Eight spacers hold the two decks of a small quadcopter body apart at the waist, nose and tail.

- The decks' facing sides are 38.5 mm apart, a distance also set by rigid blocks at the corners.
- An M2.5 x 8 screw enters each end, through a 3 mm deck below and a 2.5 mm deck above.
- The nearest deck edge is 3.5 mm from the post's centre at the waist.
- The upper deck comes off for service, so the screw joint is opened repeatedly.
- Outdoor use, with light rain.
- 2,400 pieces a year.

Repeated opening wears a small thread, so the post is stainless steel rather than aluminium. Grade 303 cuts freely and resists rain; the finished post is blackened. The part is a plain round, turned from bar, then faced, drilled and tapped from each end.

Its length is 38.5 mm, the same as the corner blocks' stack; a longer or shorter post would bend the decks when tightened. The diameter is 5 mm, which leaves 1.25 mm of wall round the M2.5 thread and keeps the post 1 mm inside the deck's edge.

The screws reach 5 mm into the lower end and 5.5 mm into the upper. Threads 7 mm deep therefore never let a screw bottom, and 8.5 mm drillings give the tap room. Chamfers of 0.2 mm take the burr off the end faces so that they seat flat.

The model, in CadQuery:

```python
"""Post."""

import cadquery as cq

BLOCK_H, HOUSING_H = 9.5, 29
GAP = BLOCK_H + HOUSING_H
M25 = 2.5
M25_PITCH = 0.45
POST_D, POST_CHAMFER = 5, 0.2
POST_THREAD, POST_DRILL = 7, 8.5

post = (
    cq.Workplane("XY")
    .circle(POST_D / 2)
    .extrude(GAP)
    .edges("%CIRCLE")
    .chamfer(POST_CHAMFER)
)
for end in (">Z", "<Z"):
    post = (
        post.faces(end)
        .workplane()
        .cboreHole(M25 - M25_PITCH, M25, POST_THREAD, POST_DRILL)
    )

result = post
```
